- Lid over a drone's electronics bay, opened before and after each flight; ten a year.
- Datum, mm: centre plane x 0, wing's leading edge y 0, chord plane h 0.
- Opening: y -11.5 to 216.5; 65 wide in front, 63 behind; corner radius 5. The roof around it is at h 36 and falls 0.8 towards the opening's sides.
- A ledge carries the lid ahead of y 4 and behind y 152; its sides are free between.
- A hinge leaf, 60 long, is glued on top at the front edge. A latch bolt, 8 wide, covers the rear edge by 2.5.
- Below: a connector clamp at y 37 to 45 reaches h 30.7, and its screw heads at x ±19.5 reach h 32.5.
- The fuselage's joint line at y 97 is to run on across the lid.
- Suction at 25 m/s: about 5.5 N.

The lid is long and thin, and the ledge under it can't hold it down against suction. It hangs on hinge and bolt, 225 mm apart, so bending along its length governs. It is sintered in PA12, 0.9 mm thick, and follows the roof's curve so that it lies flush. At 227 mm long it leaves 0.5 mm of play all round.

Two ribs, 0.9 mm thick, run under it from y -3 to 208. They stand at x ±25, past the clamp's ends at x ±23.5, and reach down to h 25; the bay is free there down to h 22. A cross rib as deep joins their rear ends, to carry the load to the bolt. In front the hinge leaf spans both ribs.

The suction sets their depth. Ribs at x ±16, between the clamp's two screw heads, could reach down only to about h 31.4, over the clamp. The section would have about 40 mm⁴, and at 1700 MPa for PA12 the suction would bow the lid up by 5 × 5.5 × 225³ / (384 × 1700 × 40) = 12 mm in the middle, which opens the bay in flight. The deep ribs give about 560 mm⁴ and a bow of 0.9 mm, about the lid's own thickness.

The joint line is a groove 0.6 mm wide and 0.3 mm deep. A groove alone would cut a third of the panel's thickness right across, so a strip 3 mm wide thickens the lid beneath it, to 2 mm in the middle.

The part in build123d (millimetres):

```python
"""Main hatch."""

import math
from functools import cache
from itertools import pairwise
from build123d import *

WALL = 0.8                     # fuselage
RIB = 0.9
FIT = 0.3                      # a printed bore over its tube
POD_ROWS = ((-323, 30, 24, -36, -6, 2, 2), (-270, 47, 30, -62, -9, 2.1, 2.1), (-214, 60, 32, -83, -13, 2.3, 2.3), (-130, 64, 34, -93, -21, 3.2, 3.4),
            (-45, 66, 36, -96, -28, 4, 4.6), (97, 66, 36, -97, -30, 4.3, 4.8), (221, 61, 36, -95, -29, 4.3, 4.8), (250, 58, 36, -93, -28, 4.3, 4.8),
            (298, 51, 35, -88, -26, 4.2, 4.6), (340, 45, 35, -72, -18, 4.3, 4.4), (430, 32, 35, -33, 1, 4, 4), (467, 28, 34, -20, 7, 4, 4),
            (551, 27, 33, -21, 6, 4, 4), (745, 26, 32, -22, 5, 4, 4), (945, 25, 31, -21, 5, 4, 4), (988, 25, 30, -13, 8, 4, 4), (997, 23, 28, -9, 9, 4, 4))
POD_SEAMS = (-323, -214, -17, 97, 221, 298, 467, 503, 551, 745, 988, 997)
FLANGE = 4
FRONT_HATCH = (-169, -50, 45, 41, 1.5)
MAIN_HATCH = (-11, 216, 32, 31, 4.5)
HATCH_T = 0.9
HATCH_FLOOR = 10
HATCH_SEAM = (0.6, 0.3)                              # the pod's seam runs on across the main hatch, as a groove
STIFFENER_H = 25                                     # the main hatch's stiffeners reach down to here, beside the connector's clamp
STIFFENER_X, MAGNET_X = 25, 24                       # under the main hatch; and the front one's, which end at its magnets
MAGNET_D, MAGNET_T, MAGNET_DEPTH, MAGNET_IN, MAGNET_TAB = 6, 3, 5, 6, 9


def block(xs, ys, zs):
    (x0, x1), (y0, y1), (z0, z1) = sorted(xs), sorted(ys), sorted(zs)
    return Solid.make_box(x1 - x0, y1 - y0, z1 - z0, Plane((x0, y0, z0)))


def rod(d, start, end):
    way = Vector(end) - Vector(start)
    return Solid.make_cylinder(d / 2, way.length, Plane(start, z_dir=way))


def about(middle, size):
    return middle - size / 2, middle + size / 2


@cache
def pod_row(y):
    """The fuselage's sizes at y, on curves that pass through its rows and never overshoot them."""
    rates = [[(v - u) / (b[0] - a[0]) for u, v in zip(a[1:], b[1:])] for a, b in pairwise(POD_ROWS)]
    slopes = [rates[0], *([2 * p * q / (p + q) if p * q > 0 else 0 for p, q in zip(a, b)] for a, b in pairwise(rates)), rates[-1]]
    k = min(max(sum(row[0] <= y for row in POD_ROWS) - 1, 0), len(rates) - 1)
    step = POD_ROWS[k + 1][0] - POD_ROWS[k][0]
    t = (y - POD_ROWS[k][0]) / step
    return [(1 + 2 * t) * (1 - t) ** 2 * a + t * (1 - t) ** 2 * step * p + t * t * (3 - 2 * t) * b + t * t * (t - 1) * step * q
            for a, b, p, q in zip(POD_ROWS[k][1:], POD_ROWS[k + 1][1:], slopes[k], slopes[k + 1])]


def pod_top(y):
    return pod_row(y)[1]


def pod_point(y, angle, inset=0.0):
    """A point of the skin at an angle from the left widest line, or inset inside it."""
    def on_skin(y, angle):
        half, top, bottom, mid, above, below = pod_row(y)
        c, s = math.cos(angle), math.sin(angle)
        high, power = (top - mid, above) if s >= 0 else (mid - bottom, below)
        reach = (abs(c) ** power + abs(s) ** power) ** (-1 / power)
        return Vector(half * reach * c, 0, mid + high * reach * s)

    along = (on_skin(y, angle + 0.001) - on_skin(y, angle - 0.001)).normalized()
    out = Vector(along.Z, 0, -along.X)
    lean = (on_skin(y + 0.5, angle) - on_skin(y - 0.5, angle)).dot(out) if inset < FLANGE / 2 + 0.5 else 0
    return on_skin(y, angle) + Vector(0, y, 0) - out * (inset * math.hypot(1, lean))


@cache
def pod_section(y, inset=0.0):
    halves = []
    for start, way in ((0, 1), (math.pi, -1)):
        points = [pod_point(y, start + k * math.pi / 16, inset) for k in range(17)]
        ends = [Vector(0, 0, way * (points[1] - points[0]).length), Vector(0, 0, -way * (points[1] - points[0]).length)]
        halves.append(Edge.make_spline(points, ends, parameters=list(range(17)), scale=False))
    return Face(Wire(halves))


@cache
def skin(ys, inset=0.0):
    count = max(round((ys[1] - ys[0]) / 22), 2)
    return Solid.make_loft([pod_section(ys[0] + (ys[1] - ys[0]) * k / count, inset).outer_wire() for k in range(count + 1)])


def inside(ys, solid):
    """Trims a boss or a shelf to the middle of the wall."""
    return solid & skin(ys, WALL / 2)


def slab(y0, y1, h=(-150, 100)):
    return block((-100, 100), (y0, y1), h)


def hatch_prism(hatch, grow=0.0):
    y0, y1, front, rear, radius = hatch
    with BuildPart() as prism:
        with BuildSketch(Plane.XY.offset(HATCH_FLOOR)) as plan:
            Polygon((-front - grow, y0 - grow), (front + grow, y0 - grow), (rear + grow, y1 + grow), (-rear - grow, y1 + grow), align=None)
            fillet(plan.vertices(), max(radius + grow, 1))
        extrude(amount=40)
    return prism.part


def roof(x, y):
    half, top, _, mid, above, _ = pod_row(y)
    return mid + (top - mid) * (1 - abs(x / half) ** above) ** (1 / above)


def magnet_places(hatch):
    """Where a hatch's magnets meet those of the pod, at its rear edge; the pack's plug passes between the front hatch's two."""
    y = hatch[1] - MAGNET_IN
    return [(x, y, roof(x, y) - MAGNET_DEPTH) for x in (about(0, 2 * MAGNET_X) if hatch is FRONT_HATCH else (0,))]


def hatch_span(hatch):
    return hatch[0] - 3, hatch[1] + 3


def hatch_panel(hatch, stiffener_x=None, stiffener_h=None):
    ys = hatch_span(hatch)
    with BuildPart() as lid:
        add(skin(ys) & hatch_prism(hatch))
        add(skin(ys, HATCH_T), mode=Mode.SUBTRACT)
        if stiffener_x:                              # two stiffeners under it
            add([inside(ys, block(about(x, RIB), (hatch[0] + 8, hatch[1] - 8), (stiffener_h, 50))) for x in about(0, 2 * stiffener_x)])
        if hatch is not MAIN_HATCH:
            for x, y, h in magnet_places(hatch):
                add(inside(ys, rod(MAGNET_D + 2.2, (x, y, h + 0.1), (x, y, 50))))
                add([rod(MAGNET_D + FIT, (x, y, h), (x, y, h + 0.1 + MAGNET_T)),
                     block(about(x, MAGNET_TAB), about(y, MAGNET_TAB + 2), (HATCH_FLOOR, h + 0.1))], mode=Mode.SUBTRACT)
        add(rod(9, (hatch[3], hatch[1] - 14, HATCH_FLOOR), (hatch[3], hatch[1] - 14, 50)).mirror(Plane.YZ), mode=Mode.SUBTRACT)    # finger notch
    return lid.part


ys, seam = hatch_span(MAIN_HATCH), POD_SEAMS[3]
with BuildPart() as lid:
    add(hatch_panel(MAIN_HATCH, STIFFENER_X, STIFFENER_H))
    # a cross rib carries the stiffeners' load to the latch bolt
    add(inside(ys, block(about(0, 2 * STIFFENER_X), (MAIN_HATCH[1] - 8 - RIB, MAIN_HATCH[1] - 8), (STIFFENER_H, 50))))
    add(inside(ys, hatch_prism(MAIN_HATCH) & slab(*about(seam, 3), (pod_top(seam) - 2, 50))))
    add(slab(*about(seam, HATCH_SEAM[0]), (HATCH_FLOOR, 50)) - skin(ys, HATCH_SEAM[1]), mode=Mode.SUBTRACT)

result = lid.part
```
